Tools and hands from other makers must fit on a robot's wrist, which ends in a force sensor. This part goes between them.

- Tool side: ISO 9409-1-31.5-4-M5, that is four M5 threads on a 31.5 mm circle, a 20 mm centring recess and a 5 mm pin.
- Sensor side: a flat face 76 mm across with a 40 mm centring recess, and four M4 threads, 9 mm deep, on a 60 mm circle.
- Datum: the wrist axis. The M4 threads lie at 0, 90, 180 and 270°, the M5 at 45° to them, and the pin at 90°.
- The hand's leads, about 5 mm thick together, pass through the middle.
- Load: 3 kg held 136 mm beyond the tool face, with the hand about 5 N m.
- Every gram here loads the whole arm.
- 60 a year.

Both sides are round and must run true to each other, so this is a turned part, drilled and tapped afterwards. It is 6061-T6, anodised, 72 mm across and 22 thick.

The two screw circles don't overlap, so each set can be reached by itself. The M4 screws enter from the tool side, in 7.5 mm wells 12 mm deep, and clamp 10 mm of metal. An M4 × 16 then reaches 6 mm into the sensor. The M5 threads take 9 mm of screw.

A spigot 1.8 mm high centres the flange in the sensor, and a 20 mm recess, 4 mm deep, centres the tool. The pin is pressed in.

With 5 N m to carry, most of the metal is idle. Eight 9.5 mm holes between the M4 screws and a 34 mm hollow, 7 mm deep, on the sensor side take weight out. The leads pass through a 12.5 mm hole.

The model, in CadQuery:

```python
"""Tool flange. Its face is ISO 9409-1-31.5-4-M5."""

import cadquery as cq

LEAD_IN = 0.5
SLIP = 0.04
PRESS = 0.02
CLEARANCE = {2.5: 2.9, 3: 3.4, 4: 4.5, 5: 5.5, 6: 6.6, 8: 9}

PILOT_HEIGHT = 1.8
CABLE_HOLE = 12.5
WRIST_SENSOR = dict(d=76, t=18, pcd=60, pilot=40)
TOOL_FLANGE = dict(d=72, t=22, pcd=31.5, m=5, pilot=20, dowel=5, well=(34, -7), holes=(9.5, 54))  # ISO 9409-1-31.5-4-M5


def spigot(d, height=PILOT_HEIGHT):
    """The corners of a centring spigot on z = 0, from its tip to its root."""
    return [(d - SLIP - 2 * LEAD_IN, height), (d - SLIP, height - LEAD_IN), (d - SLIP, 0)]


def tool_flange_profile():
    f = TOOL_FLANGE
    d, t, pilot, well = f["d"], f["t"], f["pilot"], f["well"]
    return ([*spigot(WRIST_SENSOR["pilot"]), (d - 2 * LEAD_IN, 0), (d, -LEAD_IN), (d, LEAD_IN - t), (d - 2 * LEAD_IN, -t)],
            [(well[0], PILOT_HEIGHT), well, (CABLE_HOLE, well[1]), (CABLE_HOLE, 4 - t), (pilot, 4 - t), (pilot, LEAD_IN - t), (pilot + 2 * LEAD_IN, -t)])


f = TOOL_FLANGE
outside, inside = tool_flange_profile()
flange = (
    cq.Workplane("XZ")
    .polyline([(d / 2, z) for d, z in [*outside, *reversed(inside)]])
    .close()
    .revolve(360, (0, 0, 0), (0, 1, 0))
)

# All holes are cut upward from the tool face
flange = (
    flange.copyWorkplane(cq.Workplane("XY", origin=(0, 0, -f["t"])))
    .polarArray(WRIST_SENSOR["pcd"] / 2, 0, 360, 4)
    .circle(CLEARANCE[4] / 2)
    .cutBlind(f["t"])
    .polarArray(WRIST_SENSOR["pcd"] / 2, 0, 360, 4)
    .circle(7.5 / 2)
    .cutBlind(f["t"] - 10)
    # lighten it
    .polarArray(f["holes"][1] / 2, 30, 360, 4)
    .circle(f["holes"][0] / 2)
    .cutBlind(f["t"])
    .polarArray(f["holes"][1] / 2, 60, 360, 4)
    .circle(f["holes"][0] / 2)
    .cutBlind(f["t"])
    # Blind threads, for screws that enter by 9 mm
    .polarArray(f["pcd"] / 2, 45, 360, 4)
    .circle(f["m"] / 2)
    .cutBlind(9 + 0.75 * f["m"])
    # Dowel hole
    .pushPoints([(0, f["pcd"] / 2)])
    .circle((f["dowel"] - PRESS) / 2)
    .cutBlind(6)
    .pushPoints([(0, f["pcd"] / 2)])
    .circle((f["dowel"] - 0.3) / 2)
    .cutBlind(10)
)

result = flange
```
